About a dozen leads, up to 6 mm thick, cross a robot's hip close to a running belt. They need a fixed point on the yoke that turns with the leg.

Reference: the leg's vertical axis; x rearward, y toward the other leg.

1. The yoke offers a flat pad from x = 43 to 72, 30 mm wide, with M3 threads 6.5 mm deep at (48, ±8).
2. A fixed plate lies 26.5 mm above the pad.
3. Belt pulleys below reach back to x = 102. Leads arriving from behind must be held beyond that.
4. The leads leave sideways toward the thigh, near (65, 41).
5. They are held by cable ties 3.6 mm wide, which mustn't creep along.
6. A snagged lead may pull with 50 N.
7. Right and left hips are mirror images. One of each is needed a year.

A flat L does it: a tongue back to x = 112, 10 mm past the pulleys, and an arm out to y = 41. Both are 30 mm wide, so the leads lie in low layers and leave most of the 26.5 mm height free. With no bends or countersinks the same piece turns over for the other hip.

I cut it by laser from 3 mm 6061. Fifty newtons down at the tip, 40 mm beyond the pad, is 2 N m; over a 30 × 3 mm section that is 44 MPa. Pulled up, it bends at the screw holes, to 92 MPa. Tumbling takes the sharp edges off, since cables rub here, and the corners have a 2 mm radius. Anodising follows.

Each tie sits in a pair of notches 4 mm wide and 1 mm deep, 5 mm from the end, so it can't slide off. Two M3 screws hold the guide at the pad's front end.

The model, in OpenSCAD:

```openscad
// Loom guide.

$fn = 96;

CLEAR_3 = 3.4;
GUIDE_HALF = 15;
GUIDE_T = 3;
GUIDE_ROOT = 43;
GUIDE_TIP = 112;
GUIDE_ARM = [65, 41];
GUIDE_SCREWS = [[48, -8], [48, 8]];
GUIDE_TIE_IN = 5;

// Rounds both the outer and the inner corners.
module rounded(radius) {
    offset(r = radius) offset(delta = -radius)
        offset(r = -radius) offset(delta = radius)
            children();
}

module holes(spots, d) {
    for (spot = spots)
        translate(spot) circle(d = d);
}

module guide() {
    x = GUIDE_ARM[0];
    y = GUIDE_ARM[1];
    half = GUIDE_HALF;

    linear_extrude(height = GUIDE_T, center = true)
        difference() {
            rounded(2)
                polygon([
                    [GUIDE_ROOT, -half],
                    [GUIDE_TIP, -half],
                    [GUIDE_TIP, half],
                    [x + half, half],
                    [x + half, y],
                    [x - half, y],
                    [x - half, half],
                    [GUIDE_ROOT, half]
                ]);

            // Tie notches
            for (side = [1, -1]) {
                translate([GUIDE_TIP - GUIDE_TIE_IN, side * half])
                    square([4, 2], center = true);
                translate([x + side * half, y - GUIDE_TIE_IN])
                    square([2, 4], center = true);
            }

            holes(GUIDE_SCREWS, CLEAR_3);
        }
}

guide();
```
